A toy animal's eye has to glow red and stay in when a child picks at it. There are two per toy, so 200,000 a year.

Take the eye's axis as z, with z = 0 at the outer rim of its hole in the skull. The hole is 12.4 mm across and the wall is 1.1 mm thick, flat behind. A keeper rib closes in from behind at z -2.15. Beyond a radius of 6.4 mm the rib has a nose about 1.1 mm thick that stands 0.8 mm further forward. The light is a 3 mm LED with a flange 3.8 mm across and 1 mm thick. It reaches 4.2 mm ahead of that flange, which rests in the keeper.

The eye must pass light and take knocks, so I mould it in clear red polycarbonate, with a polished cavity for the dome.

The body is 12.2 mm across, 0.2 less than the hole, and the dome rises 3.4 mm. A flange 14.2 mm across and 1 mm thick sits behind the wall, so the eye cannot be pulled out. It ends 0.05 mm before the keeper. Two notches, 1.4 mm wide, take the keeper's nose and stop it turning; with two, either half-turn fits.

The LED goes into a central socket whose six crush ribs leave 2.9 mm, so it holds without glue. The socket stops 1.15 mm under the top of the dome. A ring-shaped hollow round it avoids a thick lump that would sink.

The model, in OpenSCAD:

```openscad
// Eye. A red dome with a flange, and a socket behind it for a 3 mm LED. It slips into the skull from behind, and the keeper rib keys it and shuts it in.

$fn = 96;

EYE_D = 12.4;
EYE_DOME = 3.4;
EYE_SEAT = 1.1;
EYE_WALL = 1;
EYE_FLANGE = 14.2;
LED_D = 3;
RUN = 0.2;
CRUSH = 0.1;
eps = 0.01;

r = (EYE_D - RUN) / 2;
back = -EYE_SEAT - EYE_WALL;
dome_r = (r * r + EYE_DOME * EYE_DOME) / (2 * EYE_DOME);

// Points of an arc about c, from angle a0 to a1.
function arc(c, radius, a0, a1, n = 32) =
    [for (i = [0 : n]) let (a = a0 + (a1 - a0) * i / n) c + radius * [cos(a), sin(a)]];

// The centre of the circle through three points.
function centre(p, q, s) =
    let (d = 2 * (p[0] * (q[1] - s[1]) + q[0] * (s[1] - p[1]) + s[0] * (p[1] - q[1])))
    [p * p * (q[1] - s[1]) + q * q * (s[1] - p[1]) + s * s * (p[1] - q[1]),
     p * p * (s[0] - q[0]) + q * q * (p[0] - s[0]) + s * s * (q[0] - p[0])] / d;

function arc_through(p, q, s) =
    let (c = centre(p, q, s), u = p - c, v = s - c)
    arc(c, norm(u), atan2(u[1], u[0]), atan2(v[1], v[0]));

// A seat from its floor at z = 0: a drafted bore with six straight crush ribs, which end in a lead-in.
module grip(d, long) {
    difference() {
        cylinder(h = long + eps, r1 = d / 2 + 0.1, r2 = d / 2 + 0.2);
        for (k = [0 : 5])
            rotate([0, 0, 30 + 60 * k])
                translate([d / 2 - CRUSH / 2 + 0.7, 0, 0])
                    rotate_extrude()
                        polygon([[0, -1], [0.7, -1], [0.7, long - 0.5], [0.35, long], [0, long]]);
    }
}

module eye() {
    difference() {
        rotate_extrude()
            polygon(concat(
                arc([0, EYE_DOME - dome_r], dome_r, 90, atan2(dome_r - EYE_DOME, r)),
                [[r, -EYE_SEAT], [EYE_FLANGE / 2, -EYE_SEAT], [EYE_FLANGE / 2, back], [r - EYE_WALL, back]],
                arc_through([r - EYE_WALL - 0.05, -0.3], [4, 0.9], [2.75, 1.7]),
                [[2.68, back], [0, back]]
            ));

        translate([0, 0, EYE_DOME - 1.15])
            mirror([0, 0, 1])
                grip(LED_D, EYE_DOME - 1.15 - back);

        for (a = [0, 180])
            rotate([0, 0, a])
                translate([-0.7, EYE_D / 2, -3])
                    cube([1.4, 9 - EYE_D / 2, 3]);
    }
}

eye();
```
